Under the right edge of a microscope's stage, a gear on a hanging barrel meets a rack. Fingers work the knobs just below. Design a cover for the gear. Measure from the barrel's axis, and down from the stage's underside.

- Gear: 14 mm across, 1.3 to 5.7 mm down, with a 14 mm collar above it.
- Barrel: 11 mm across, going on down to a 26 mm knob, whose top is 38.5 mm down. Barrel and knob are fitted before the cover.
- Rack: runs fore and aft on the inner side, tooth tips 6 mm from the axis. It slides past the cover.
- The stage has M2.5 threads 14 mm behind the axis and 10.5 mm in front, in line with it. Its outer edge is 7.5 mm from the axis.
- The rear screw, M2.5 x 20, is also a travel stop: its tip must stand 12 mm above the stage's underside. The front one is 12 mm long.
- Wiped with 70% ethanol; 5 to 40 °C.
- 20,000 a year.

The knob is already on when the cover is fitted, so the cover can't be threaded over the barrel. It is a shallow box, 32 x 12.5 x 8 mm, open on the rack's side. A slot 11.6 mm wide in its floor lets it slide in past the 11 mm barrel.

Its height comes from the stop screw: 20 mm of screw less 12 mm above the stage leaves 8 mm under the head. Solid blocks round both screws carry the clamping straight to the stage. The screws are 10.5 and 14 mm from the axis and the knob below reaches 13 mm, so a straight screwdriver, with a shank of about 4.5 mm, can't meet either squarely. They need an offset one: with the screw's tip at the thread, the front head ends 14 mm down and the rear one 22 mm, which leaves 24.5 and 16.5 mm above the knob. Fingers can start both.

The floor is 1.8 mm thick and lies 0.5 mm under the gear. The outer wall is 1.4 mm and stands about 0.5 mm off the teeth. That puts it just outside the stage's edge, with a slit of 0.1 mm between them. The open side ends 3.5 mm from the axis, 2.5 mm short of the rack, so the two never touch.

ABS suits a part that carries only its screws and the odd fingertip, and 20,000 a year pays for a mould. All walls have draft, and the mould parts at the face that bears on the stage.

The part in build123d (millimetres):

```python
"""Control cover, drawn in its place on the microscope: x runs forward, y outward and z up.

The barrel's axis is at CONTROL, and the stage's underside at z = STAGE_UNDER.
"""

from math import radians, tan
from build123d import *

def tand(angle):
    return tan(radians(angle))


STAGE_UNDER = 137
STAGE_HALF = 62.5
CONTROL = (-36, 55)
COVER_SCREWS = [(-50, 55), (-25.5, 55)]  # the first is the rear one, which is also a travel stop
ADD = Mode.ADD
CUT = Mode.SUBTRACT


def rect(u0, u1, v0, v1, r=0):
    return [(u0, v0, r), (u1, v0, r), (u1, v1, r), (u0, v1, r)]


def outline(corners):
    """A sketch through corners (u, v) or (u, v, radius)."""
    clockwise = sum((b[0] - a[0]) * (b[1] + a[1]) for a, b in zip(corners, [*corners[1:], corners[0]])) > 0
    with BuildSketch() as sketch:
        Polygon(*[c[:2] for c in corners[::-1 if clockwise else 1]], align=None)
        for u, v, *r in corners:
            if r and r[0]:
                fillet(sketch.vertices().sort_by_distance((u, v, 0))[0], r[0])
    return sketch.face()


def pad(shape, start, end, draft=0, on=Plane.XY, mode=ADD, inset=0):
    """Extrudes corners or a face from start to end above a plane; it narrows by draft on the way."""
    face = shape if isinstance(shape, Face) else outline(shape)
    face = on.offset(start).location * (Face(face.outer_wire().offset_2d(-inset)) if inset else face)
    way = on.z_dir * (1 if end > start else -1)
    extrude(face if face.normal_at().dot(way) > 0 else -face, abs(end - start), taper=draft, mode=mode)


def section(profile, on):
    """Corners (diameter, z) or (diameter, z, radius), as a sketch beside the plane's normal."""
    return on.location * Plane.XZ.location * outline([(d / 2, *rest) for d, *rest in profile])


def boss(spots, d, start, end, draft=0, on=Plane.XY, mode=ADD):
    """Round bosses or cored holes of diameter d at start, which narrow by draft toward end."""
    pin = Solid.revolve(section([(0, start), (d, start), (d - 2 * abs(end - start) * tand(draft), end), (0, end)], Plane.XY), 360, Axis.Z)
    add([on.location * Pos(u, v) * pin for u, v in spots], mode=mode)


def control_room():
    """The inside of the cover, which is open toward the rack."""
    x, y = CONTROL
    with BuildPart() as room:
        pad(rect(x - 11, x + 7.6, y - 9, y + 7.6, 1), STAGE_UNDER, 130.8, 1)
        pad(rect(x - 16.5, x + 12.5, y + 3, y + 7.6, 1), STAGE_UNDER, 130.8, 1)
        pad(rect(x - 5.9, x + 5.9, y - 15, y + 5.9, 5.5), STAGE_UNDER, 128, 0.6)
        boss(COVER_SCREWS, 2.9, STAGE_UNDER, 129, 0.6)
    return room.part


with BuildPart() as cover:
    pad(rect(-54, -22, CONTROL[1] - 3.5, STAGE_HALF + 1.5, 1.5), STAGE_UNDER, 129, 1)
    add(control_room(), mode=CUT)

result = cover.part
```
